Close a centrifuge's front and carry its controls, tilted back 22° for a standing user. From the cabinet's front left corner on the bench (x right, y back, z up, in mm), fill x 0–471, z 18–270, ahead of the deck lip at y 23.

The base flange, face y 7, top z 44, continues past the right end. M4 threads: x 15 and 457, z 80. Release key, 5 mm hex: x 252.5, z 55.

On the slope, u runs right and v up from y 0, z 270. Screw points 12.9 behind the face: board (234,−18) (246,−77) (329,−77) (372,−18) (437,−18) (399,−77); hooks (16,−28) (16,−43) (454,−28) (454,−43). The hooks free the panel when it drops 8. The drip tray under its right end, top z 13, leaves only 5 and is drawn out first.

Key stems, 3.5 wide: u 261.5, 280, 313, 346 at v −64; u 383.5, 415 at v −26, −45.5, −65. Display 109×24: (305,−31). Film 202×73×0.3: (340,−44.5).

Mains parts lie behind. 1,500 yearly.

A sloping face, a set-back lower face and ten screw points in one piece call for injection moulding. The material is flame-retardant ABS, because the panel encloses mains parts. Walls are 3 mm.

The sloping face is 97 mm long and overhangs the lower face. The overhang's root is rounded. The face's edges have 0.8° of draft for a pull square to the slope, and bosses, key holes and display opening all lie along that pull. The two 4.5 mm screw holes and the 7 mm hole for the release key lie 22° off it, so they are drilled afterwards.

Ten bosses reach 12.9 mm behind the face, with pilot holes for thread-forming screws. A recess 0.3 mm deep lets the film lie flush, with 0.5 mm round it. The key holes are 7 mm, so the stems cannot rub. The display has 0.75 mm all round.

The right wall is cut away up to z 53, because the base flange passes there. When the panel drops 8 mm to unhook, 1 mm is left above the flange.

CAD program (CadQuery, mm):

```python
"""Front panel."""

from math import cos, radians, sin, tan
import cadquery as cq


def polar(radius, angle):
    return radius * cos(radians(angle)), radius * sin(radians(angle))


WIDTH = 634
DECK_Z = 270
SKIRT_Z = 18
WALL = 3
BAY_X, SEAM_Y = 471, 23
BASE_Z, BASE_RIM = 20, 24
FASCIA_ANGLE, FASCIA_LENGTH, LOWER_Y = 22, 97, 4
FASCIA = cq.Plane((0, 0, DECK_Z), (1, 0, 0), (0, *polar(1, 180 - FASCIA_ANGLE)))
FRONT_SCREWS, RELEASE = [(15, 80), (457, 80)], (252.5, 55)
FRONT_HOLES = [(p, 4.5) for p in FRONT_SCREWS] + [(RELEASE, 7)]
FILM_AT = (340, -44.5)
FILM = (202, 73)
FILM_T = 0.3
DISPLAY_AT = (305, -31)
DISPLAY_BEZEL = (109, 24)
KEYS = [((x, -64), (13, 16)) for x in (261.5, 280, 313, 346)] + [((x, y), (22, 15)) for x in (383.5, 415) for y in (-26, -45.5, -65)]
BOARD_DROP = 12.9
BOARD_SCREWS = [(234, -18), (246, -77), (329, -77), (372, -18), (437, -18), (399, -77)]
HOOK_X = (16, 454)
HOOK_SCREWS = (-28, -43)
HOOK_CATCH = 7
HOOK_BOSSES = [(x, y) for x in HOOK_X for y in HOOK_SCREWS]
RELIEF_Z = BASE_Z + BASE_RIM + HOOK_CATCH + 2


def block(x, y, z):
    return cq.Solid.makeBox(x[1] - x[0], y[1] - y[0], z[1] - z[0], cq.Vector(x[0], y[0], z[0]))


def rod(start, way, d, length):
    return cq.Solid.makeCylinder(d / 2, length, cq.Vector(*start), cq.Vector(*way))


def front_body(inset):
    """The front panel's outside, or with an inset the room behind it, in the fascia's frame."""
    back, right = SEAM_Y - 0.3 + inset / 3, BAY_X - 2
    depth, draft = 110, 0.8
    spread = depth * tan(radians(draft))
    fascia = (
        cq.Workplane("XY", origin=(0, 0, -inset - depth))
        .moveTo(1 + inset - spread, -FASCIA_LENGTH + inset - spread)
        .rect(right - 1 - 2 * inset + 2 * spread, FASCIA_LENGTH + 60 + 2 * spread, centered=False)
        .extrude(depth, taper=draft)
        .intersect(FASCIA.toLocalCoords(block((-10, WIDTH), (-60, SEAM_Y + 60), (0, DECK_Z - inset))))
    )
    fascia = fascia.edges().filter(lambda e: e.BoundingBox().zmax > -inset - 0.1).fillet(4.5 - inset)

    flare = (back - LOWER_Y) / (SEAM_Y - LOWER_Y)
    lower = (
        cq.Workplane("XY", origin=(0, 0, SKIRT_Z - 10 * inset))
        .polyline([
            (5 + inset, LOWER_Y + inset),
            (right - 2 - inset, LOWER_Y + inset),
            (right - 2 - inset + 1.5 * flare, back),
            (5 + inset - 4 * flare, back),
        ])
        .close()
        .extrude(165 - SKIRT_Z + 11 * inset)
        .edges("|Z").edges("<Y").fillet(4 - inset)
    )

    body = (
        fascia
        .cut(FASCIA.toLocalCoords(block((-10, WIDTH), (back, 200), (-100, 300))))
        .union(FASCIA.toLocalCoords(lower.val()))
    )
    root = FASCIA.toLocalCoords(cq.Vector(BAY_X / 2, LOWER_Y + inset, 164))
    return body.edges(cq.selectors.NearestToPointSelector(root.toTuple())).fillet((WALL + inset) / 2)  # the root of the overhang


def front_relief():
    """Where the base's front flange passes the panel's right wall."""
    return FASCIA.toLocalCoords(block((BAY_X - 12, BAY_X), (LOWER_Y + WALL, 2 * SEAM_Y), (0, RELIEF_Z)))


panel = front_body(0).cut(front_body(WALL)).cut(front_relief())

boss_length = BOARD_DROP - WALL
boss_end = cq.Vector(0, 0, -BOARD_DROP)
boss = cq.Solid.makeCone(3.3 - boss_length * tan(radians(1)), 3.3, boss_length, boss_end)
pilot = cq.Solid.makeCone(1.2, 1.08, boss_length, boss_end)
screws = cq.Workplane("XY").pushPoints(BOARD_SCREWS + HOOK_BOSSES)
panel = panel.union(screws.eachpoint(lambda loc: boss.moved(loc)))
panel = panel.cut(screws.eachpoint(lambda loc: pilot.moved(loc)))

film = (
    cq.Workplane("XY")
    .center(*FILM_AT)
    .rect(FILM[0] + 1, FILM[1] + 1)
    .extrude(-FILM_T)
    .edges("|Z").fillet(2.5)
)
display = (
    cq.Workplane("XY")
    .center(*DISPLAY_AT)
    .rect(DISPLAY_BEZEL[0] + 1.5, DISPLAY_BEZEL[1] + 1.5)
    .extrude(-WALL)
    .edges("|Z").fillet(1)
)
keys = cq.Workplane("XY").pushPoints([at for at, _ in KEYS]).circle(3.5).extrude(-WALL)
panel = panel.cut(film).cut(display).cut(keys)

for (x, z), d in FRONT_HOLES:
    panel = panel.cut(FASCIA.toLocalCoords(rod((x, LOWER_Y, z), (0, 1, 0), d, WALL)))

result = panel
```
